This fixed foot carries a robot arm with a payload of 20 kg indoors; 400 are needed a year. From the floor and the vertical first axis, in mm: M16 anchors stand at (±222, ±168) and (±168, ±222), with Ø8 dowels at (±182, ±182); the reducer's Ø200 output sits at height 116 on twelve M12 from below, on Ø166, with a Ø10 dowel at radius 83, and its Ø286 case turns above height 135. A stop block stands at height 125 on two M8 at radius 212, 15° apart, has a tongue 21.9 wide and 4.5 deep, moves round in 15° steps and takes 13 kN at height 186; panels at the rear, 240 behind the axis, close openings of 126 x 68 and 66 x 68 for connector and batteries, each on four M4 at heights 32 and 112, 6 outside the opening's sides, a Ø25 lead bundle rises through the middle, and the arm tips the foot with up to 3,470 N m. The whole robot, 230 kg, is craned by four M12 eyebolts at (±202, ±202).

The foot has to be stiff, heavy and cheap at 400 a year, so it is sand cast in iron and milled from above and below; only the panels' eight M4 are drilled and tapped from behind. A drum of Ø456 with walls of about 10.5 mm carries the load from the reducer to the corners. It is open below for its core, and leaves room for leads and screws.

- **Floor:** eight small feet touch it instead of the whole plate, so little is machined. The worst anchor sees 3,470 × 0.278 / 0.310 = 3.1 kN. Two ribs brace each corner.
- **Reducer:** it sits in a Ø200 recess over 16 mm of iron. The dowel has a radial slot, so the recess alone centres. Six webs stiffen the drum's roof.
- **Turning case:** the neck ends at 133, 2 mm below it.
- **Stop block:** 22 pads stand round the drum. The 21 slots between them, 22 wide and 5 deep, take the sideways push on the tongue instead of the screws. These still keep the block from tipping: 13 kN x 63 mm is 820 N m, and with the screws 74 and 18 mm from the pads' far edge the worse one sees 820 × 0.074 / (0.074² + 0.018²) = 10.5 kN, less than the 17 kN to which even an M8 of class 8.8 is tightened.
- **Leads:** they rise through a Ø84 hole.

The model, in build123d:

```python
"""Base."""

import math
from collections import namedtuple
from functools import cache
from build123d import *

J1_SEAT = 172  # underside of the turret
PITCH = {3: 0.5, 4: 0.7, 5: 0.8, 6: 1, 8: 1.25, 10: 1.5, 12: 1.75, 16: 2}
TAP_DRILL = {3: 2.5, 4: 3.3, 5: 4.2, 6: 5, 8: 6.8, 10: 8.5, 12: 10.2, 16: 14}
CLEAR = {3: 3.4, 4: 4.5, 5: 5.5, 6: 6.6, 8: 9, 10: 11, 12: 13.5}
PAD_RISE = 2
DRAFT = math.tan(math.radians(1.2))
MAIN_DOWEL = (10, 20)
DOWEL_ROOM = 0.5
DOWEL_SLOT = 1  # the reducer's dowel stands in a radial slot, this much longer than wide, so that the recess alone centres
ZERO_NOTCH = (6, 4, 8)
Cycloid = namedtuple("Cycloid", "flange thick body circle count screw carrier out bolt_circle bolts ratio")
CYCLO_1 = Cycloid(286, 37, 236, 264, 16, 10, 200, 56, 166, range(15, 360, 30), 35)
CARRIER_BOLT = 12
CARRIER_GRIP = 16
LINK_HOLE = 84
BASE_BUNDLE = 25
EARTH_BOSS = 16
Spur = namedtuple("Spur", "module pinion wheel hub")
SPUR_MAIN = Spur(2, 22, 78, 36)
Servo = namedtuple("Servo", "frame flange pilot spigot circle hole shaft shaft_length shoulder key rotor stator brake_d brake cap_d length plug_r plug_z plug_gap plug_angle")
SERVO_3000 = Servo(130, 12, 110, 5, 145, 9, 22, 40, 6, (6, 2.5), 72, 135, 110, 178, 64, 212, 45, 197, 8, 45)
SERVO_2000 = SERVO_3000._replace(stator=108, brake=146, length=177, plug_z=162)
Drive = namedtuple("Drive", "reducer spur servo angle clock port")  # angle: from the joint to its motor
DRIVE_1 = Drive(CYCLO_1, SPUR_MAIN, SERVO_2000, 135, 315, (35, 55))
BASE_SIDE, BASE_CORNER = 504, 35
FOOT_TOP, PLATE_TOP, CORNER_TOP, FOOT_D = 8, 20, 30, 42
ANCHOR, ANCHOR_HOLE, ANCHOR_SPOT = (222, 168), 18, 32  # M16 anchors
LIFT_AT, LIFT_SPOT = 202, 32  # M12 for four eyebolts DIN 580: the robot is craned with its arm folded between the legs of the sling
DOWEL_AT, DOWEL_D = 182, 8
DRUM_R, DRUM_TOP, BASE_WALL = 228, 119, 11
PAD_R, PAD_TOP, PAD_STEP, PAD_ANGLE, PAD_HOLES = 180, 125, 15, 10, 212
NECK_R, NECK_TOP = 148, 133
RIB_ANGLE, RIB_WIDTH = 14.5, 12
RIB_OUTLINE = [(220, 18), (287, 18), (286, 33), (274, 84), (266, 94), (228, 113), (220, 113)]
WEB_WIDTH, WEB_BOTTOM = 10, 72  # webs under the drum
BOX_X, BOX_HALF, WINDOW_Z = -240, 120, (36, 104)
WINDOWS = [(-18, 108), (-108, -42)]  # connector, batteries
PANEL_SCREW_Z = (32, 112)
CLIP_X = -120
CLIP_Z = 82
EARTH_AT = (-165, 75)
STOP_KEY, STOP_KEY_R = (22, 5), (160, 270)  # a slot between each two pads takes the stop block's tongue: wide, deep; from, to
FOOT_R = 148
UP = (Align.CENTER, Align.CENTER, Align.MIN)
Threads = namedtuple("Threads", "face points size depth through pitch", defaults=[False, None])  # face: z points out of the metal


def frame(origin, z, x):
    return Plane(origin, x_dir=x, z_dir=z).location


def polar(r, angle, centre=(0, 0)):
    return centre[0] + r * math.cos(math.radians(angle)), centre[1] + r * math.sin(math.radians(angle))


def circle_of(diameter, angles, centre=(0, 0)):
    return [polar(diameter / 2, a, centre) for a in angles]


def evenly(count, start=0):
    return [start + k * 360 / count for k in range(count)]


def corners(a, b, centre=(0, 0)):
    return [(centre[0] + i * a, centre[1] + j * b) for i, j in ((1, 1), (-1, 1), (-1, -1), (1, -1))]


def rounded_box(width, height, r, centre=(0, 0)):
    return [(x, y, r) for x, y in corners(width / 2 - r, height / 2 - r, centre)]


def slot(at, length, width, angle=0):
    return [(*polar(way * length / 2, angle, at), width / 2) for way in (1, -1)]


def chain(circles, grow=0):
    """Arcs (start, middle, end, centre, radius) of the outline that runs anticlockwise round the circles and is tangent to each."""
    ways = []
    for (x, y, r), (u, v, s) in zip(circles, circles[1:] + circles[:1]):
        ways.append(math.degrees(math.atan2(v - y, u - x) - math.acos(max(-1, min(1, (r - s) / math.hypot(u - x, v - y))))))
    arcs = []
    for (x, y, r), a, b in zip(circles, ways[-1:] + ways, ways):
        sweep_angle = (b - a) % 360 - 360 * (r < 0)
        arcs.append((*(polar(r + grow, a + f * sweep_angle, (x, y)) for f in (0, 0.5, 1)), (x, y), r + grow))
    return arcs


def outline(circles, grow=0):
    with BuildSketch() as sketch:
        if len(circles) == 1:
            with Locations(circles[0][:2]):
                Circle(circles[0][2] + grow)
        else:
            arcs = chain(circles, grow)
            with BuildLine():
                for (start, middle, end, *_), following in zip(arcs, arcs[1:] + arcs[:1]):
                    ThreePointArc(start, middle, end)
                    if math.dist(end, following[0]) > 1e-3:
                        Line(end, following[0])
            make_face()
    return sketch.sketch


def level(z):
    return Plane.XY.offset(z)


def prism(circles, plane, *steps):
    """A solid through the outline at each (place, growth); a bare number is a place without growth."""
    steps = [s if isinstance(s, tuple) else (s, 0) for s in steps]
    with BuildPart() as part:
        sections = [plane(at) * outline(circles, grow) for at, grow in steps]
        if len(steps) == 2 and steps[0][1] == steps[1][1]:
            way = plane(steps[1][0]).origin - plane(steps[0][0]).origin
            extrude(sections[0], amount=way.length, dir=way.normalized())
        else:
            loft(sections, ruled=True)
    return part.part


def plate(points, plane, start, end):
    """A polygon, extruded from one offset of the plane to another."""
    with BuildPart() as part:
        with BuildSketch(plane.offset(start)):
            Polygon(*points, align=None)
        extrude(amount=end - start, dir=plane.z_dir)
    return part.part


def turned(profile):
    """A solid of revolution about z from (r, z) points; a third number rounds that corner."""
    with BuildPart() as part:
        with BuildSketch(Plane.XZ) as sketch:
            Polygon(*(point[:2] for point in profile), align=None)
            for r, z, radius in (point for point in profile if len(point) == 3):
                fillet(sketch.vertices().sort_by_distance((r, z, 0))[0], radius)
        revolve(axis=Axis.Z)
    return part.part


def rod(d, z0, z1, mode=Mode.ADD):
    with Locations((0, 0, min(z0, z1))):
        Cylinder(d / 2, abs(z1 - z0), align=UP, mode=mode)


def bore(d, z0, z1):
    rod(d, z0, z1, Mode.SUBTRACT)


def block(xs, ys, zs, mode=Mode.ADD):
    with Locations(tuple(sum(pair) / 2 for pair in (xs, ys, zs))):
        Box(*(abs(b - a) for a, b in (xs, ys, zs)), mode=mode)


def holes(points, d, z0, z1):
    with Locations(*points):
        bore(d, z0, z1)


def drill_depth(threads):
    return threads.depth + (1 if threads.through else 3 * PITCH[threads.size])


def tap(threads):
    """Tapped holes, plain at the major diameter, with the tap drill's run-out under blind ones."""
    r, core, deep = threads.size / 2, TAP_DRILL[threads.size] / 2, drill_depth(threads)
    run_out = [(r, -deep), (0, -deep)] if threads.through else [(r, -threads.depth), (core, -threads.depth), (core, -deep), (0, -deep - 0.6 * core)]
    hole = turned([(0, 0.5), (r, 0.5), *run_out])
    with Locations(*seats(threads)):
        add(hole, mode=Mode.SUBTRACT)


def seats(threads, grip=0):
    """Where the screws' heads bear, over a grip."""
    return [threads.face * Pos(x, y, grip) for x, y in threads.points]


def dowel_slot(face, dowel):
    with Locations(face):
        add(prism(slot((0, 0), DOWEL_SLOT, dowel[0]), level, -dowel[1] / 2 - DOWEL_ROOM, 0), mode=Mode.SUBTRACT)


def zero_notch(rim):
    """A notch in the rim of a face; x points outward, and z out of the face."""
    wide, deep, long = ZERO_NOTCH
    with Locations(rim):
        add(prism([(wide, 0, wide / 2), (wide / 2 - deep, 0, wide / 2)], level, -long, 1), mode=Mode.SUBTRACT)


X, Y, Z = Vector(1, 0, 0), Vector(0, 1, 0), Vector(0, 0, 1)
FLIP = Rot(180, 0, 0)
SEAT_1 = Pos(0, 0, J1_SEAT)
REAR = frame((BOX_X, 0, 0), -X, -Y)  # the base's rear face
J1_NOTCHES = [Rot(0, 0, DRIVE_1.angle) * frame((r, 0, z), Z * way, X) for r, z, way in ((NECK_R, NECK_TOP, 1), (FOOT_R, J1_SEAT, -1))]


def carrier_holes(unit):
    return circle_of(unit.bolt_circle, unit.bolts)


def output_face(unit):
    """Where a reducer's dowel stands on its output; z points into the link."""
    return Pos(unit.bolt_circle / 2, 0, -unit.out) * FLIP if isinstance(unit, Cycloid) else Pos(unit.bolt_circle / 2, 0, unit.out)


def clip_reach(d):
    return d / 2 + 3, d / 2 + 8  # bundle above the seat, screw beside it


def clip_thread(seat, d, depth, size=6, through=False):
    return Threads(seat, [(clip_reach(d)[1], 0)], size, depth, through)


def clip_boss(d, z0, z1, mode=Mode.ADD):
    block((-8, clip_reach(d)[1] + 9), (-9, 9), (z0, z1), mode)


PAD_ANGLES = [a for a in evenly(360 // PAD_STEP, PAD_STEP / 2) if PAD_STEP < a < 360 - PAD_STEP]
SLOT_ANGLES = [a + PAD_STEP / 2 for a in PAD_ANGLES[:-1]]
ANCHORS = corners(*ANCHOR) + corners(*ANCHOR[::-1])
DOWELS = corners(DOWEL_AT, DOWEL_AT)
LIFT_THREADS = Threads(Pos(0, 0, CORNER_TOP - 1), corners(LIFT_AT, LIFT_AT), 12, CORNER_TOP - 1 - FOOT_TOP, True)
BASE_FLOOR = J1_SEAT - CYCLO_1.out - CARRIER_GRIP
PAD_THREADS = Threads(Pos(0, 0, PAD_TOP), circle_of(2 * PAD_HOLES, PAD_ANGLES), 8, 13)
PANEL_THREADS = [Threads(REAR, [(-y, z) for y in (a - 6, b + 6) for z in PANEL_SCREW_Z], 4, 9.5) for a, b in WINDOWS]
BASE_CLIP = frame((CLIP_X, 0, CLIP_Z), -Z, -Y)
BASE_CLIP_THREAD = clip_thread(BASE_CLIP, BASE_BUNDLE, 12)
EARTH_THREAD = Threads(frame((*EARTH_AT, BASE_FLOOR), -Z, -X), [(0, 0)], 6, 11)


def pad_outline():
    """One of the pads that the J1 stop block can stand on."""
    return [(*polar(r, way * PAD_ANGLE / 2 - way * math.degrees(2 / r)), 2) for r, way in ((PAD_R + 2, -1), (DRUM_R - 2.5, -1), (DRUM_R - 2.5, 1), (PAD_R + 2, 1))]


@cache
def base_skin():
    half, out = BASE_SIDE / 2, (DRUM_TOP - PLATE_TOP) * DRAFT
    edge = [(half - 3, BASE_CORNER + 1 - half), (half - 3, half - BASE_CORNER - 1), (half - BASE_CORNER - 1, half - 3)]
    square = [(*polar(math.hypot(x, y), math.degrees(math.atan2(y, x)) + a), 3) for a in evenly(4) for x, y in edge[1:]]
    with BuildPart() as base:
        add(prism(square, level, (FOOT_TOP, 0), (CORNER_TOP, (FOOT_TOP - CORNER_TOP) * DRAFT)))
        dip = [(*polar(r, way * (45 - RIB_ANGLE)), 2) for r, way in ((60, 1), (60, -1), (400, -1), (400, 1))]
        with Locations(*[Rot(0, 0, a) for a in evenly(4)]):  # the plate is thinner between the corners
            add(prism(dip, level, (PLATE_TOP, -1), (CORNER_TOP + 1, 0)), mode=Mode.SUBTRACT)
        add(turned([(0, FOOT_TOP + 1), (DRUM_R + out + 8, FOOT_TOP + 1), (DRUM_R + out + 8, PLATE_TOP - 1), (DRUM_R + out, PLATE_TOP + 1, 6),
                    (DRUM_R, DRUM_TOP), (NECK_R + 1, DRUM_TOP, 9), (NECK_R, NECK_TOP), (0, NECK_TOP)]))
        with Locations(*[Rot(0, 0, a) for a in PAD_ANGLES]):
            add(prism(pad_outline(), level, (DRUM_TOP - 1, 0.3), (PAD_TOP, 0)))
        with BuildPart(mode=Mode.PRIVATE) as rib:
            add(plate(RIB_OUTLINE, Plane.XZ, -RIB_WIDTH, RIB_WIDTH))
            add(plate([(-RIB_WIDTH / 2 - 1, 0), (RIB_WIDTH / 2 + 1, 0), (RIB_WIDTH / 2 - 2, PAD_TOP), (2 - RIB_WIDTH / 2, PAD_TOP)], Plane.YZ, 0, 300), mode=Mode.INTERSECT)
            fillet([e for e in rib.edges() if e.center().X > DRUM_R and e.center().Z > PLATE_TOP and abs(e.center().Y) > 1], 2.5)
        with Locations(*[Rot(0, 0, a + way * RIB_ANGLE) for a in evenly(4, 45) for way in (1, -1)]):
            add(rib.part)
        add(prism(rounded_box(60, 2 * BOX_HALF, 3, (BOX_X + 30, 0)), level, PLATE_TOP - 1, PAD_TOP - PAD_RISE))  # connector box
        with Locations(*ANCHORS):
            Cone(FOOT_D / 2 - 1, FOOT_D / 2, FOOT_TOP, align=UP)
    return base.part


@cache
def base_room(stock=0):
    r, ceiling = DRUM_R - BASE_WALL + 1, DRUM_TOP - BASE_WALL
    hub, hole = CYCLO_1.carrier / 2, LINK_HOLE / 2
    with BuildPart() as room:
        add(turned([(0, -10), (r + 2, -10), (r, ceiling - 14), (r - 14, ceiling), (NECK_R - 6, ceiling), (NECK_R - 14, ceiling + 8), (hub + 16, ceiling + 8), (hub + 8, BASE_FLOOR),
                    (hole, BASE_FLOOR), (hole, NECK_TOP + 10), (0, NECK_TOP + 10)]))
        block((BOX_X + BASE_WALL + 3, -150), (BASE_WALL + 1 - BOX_HALF, BOX_HALF - BASE_WALL - 1), (PLATE_TOP + 2, WINDOW_Z[1]))
        for ys in WINDOWS:
            block((BOX_X - 10, BOX_X + 20), ys, WINDOW_Z)
        with Locations(*[Rot(0, 0, a) for a in evenly(8, 22.5) if abs(a - 180) > 30]):
            block((hub + 6, r + 5), (-WEB_WIDTH / 2, WEB_WIDTH / 2), (WEB_BOTTOM, NECK_TOP), Mode.SUBTRACT)
        with Locations(BASE_CLIP):
            clip_boss(BASE_BUNDLE, CLIP_Z - NECK_TOP, 0, Mode.SUBTRACT)
        holes([EARTH_AT], EARTH_BOSS, BASE_FLOOR - stock, DRUM_TOP)
    return room.part


with BuildPart() as base:
    add(base_skin())
    add(base_room(), mode=Mode.SUBTRACT)
    r = CYCLO_1.carrier / 2
    add(turned([(0, J1_SEAT - CYCLO_1.out), (r, J1_SEAT - CYCLO_1.out), (r, NECK_TOP - 1), (r + 2, NECK_TOP + 1), (0, NECK_TOP + 1)]), mode=Mode.SUBTRACT)
    holes(carrier_holes(CYCLO_1), CLEAR[CARRIER_BOLT], BASE_FLOOR - 1, NECK_TOP)
    holes(ANCHORS, ANCHOR_HOLE, -1, CORNER_TOP)
    holes(ANCHORS, ANCHOR_SPOT, CORNER_TOP - 2, CORNER_TOP + 1)
    holes(DOWELS, DOWEL_D, 0, CORNER_TOP + 1)
    holes(LIFT_THREADS.points, LIFT_SPOT, CORNER_TOP - 1, CORNER_TOP + 1)
    with Locations(*[Rot(0, 0, a) for a in SLOT_ANGLES]):
        block(STOP_KEY_R, (-STOP_KEY[0] / 2, STOP_KEY[0] / 2), (PAD_TOP - STOP_KEY[1], PAD_TOP), Mode.SUBTRACT)
    dowel_slot(SEAT_1 * output_face(CYCLO_1) * FLIP, MAIN_DOWEL)
    zero_notch(J1_NOTCHES[0])
    for threads in (PAD_THREADS, *PANEL_THREADS, BASE_CLIP_THREAD, EARTH_THREAD, LIFT_THREADS):
        tap(threads)

result = base.part
```
